The curl bar of a home gym turns in a hub at the end of a pulling link. Design the hub.

- Bar: 25 mm across, straight for 75 mm to each side of its middle. The hands pull up to 263 mm from the middle.
- Two moulded bushings, one in each end, carry the bar with 0.9 mm of play. Each has a 34 mm body, a flange 38 mm across and 2 mm thick, and a springy arm that reaches 19 mm in.
- A 4.6 mm peg on each arm, 15 mm in from the flange, must catch in the hub. Both pegs face the same way.
- Beside each flange a 4 mm cross pin through the bar keeps it centred.
- The link, 25 mm square tube, is welded to the hub's middle.
- The bar should not feel loose in the hands.
- Pull: up to 600 N. Quantity: 20,000 a year.

How loose the bar feels depends on how far apart its bushings are. With 76 mm between them, 0.9 mm of play lets the bar's ends move about 0.9 x 263 / 76 = 3 mm each way from centre, or 6 mm from stop to stop. A hub only long enough for the two springy arms, 38 mm, would double that. At 76 mm the hub still leaves the flanges and cross pins well inside the straight part of the bar, and the link's weld in the middle stays clear of the arms.

Stock mild steel tube of 38 x 2 mm has the 34 mm bore that the bushings need and matches their flanges, so it is only sawn and drilled. A closed tube of this size is hardly stressed by 600 N.

Two 5 mm holes, 15 mm from the ends and on one side, catch the pegs. The bore is masked when the link is powder coated, because paint would tighten the fit.

The model, in OpenSCAD:

```openscad
// Bar hub.

$fn = 96;

BAR_HUB_TUBE = [38, 2];
SMALL_PEG_D = 5;
PEG_AT = 15;
BAR_HUB_L = 76;

eps = 0.01;

function bore(stock) = stock[0] - 2 * stock[1];

stock = BAR_HUB_TUBE;
length = BAR_HUB_L;

module tube() {
    difference() {
        cylinder(h = length, d = stock[0], center = true);
        cylinder(h = length + 2 * eps, d = bore(stock), center = true);
    }
}

module drill() {
    for (s = [-1, 1])
        translate([stock[0] / 2, 0, s * (length / 2 - PEG_AT)])
            rotate([0, 90, 0])
                cylinder(h = stock[0] / 2, d = SMALL_PEG_D, center = true);
}

difference() {
    tube();
    drill();
}
```
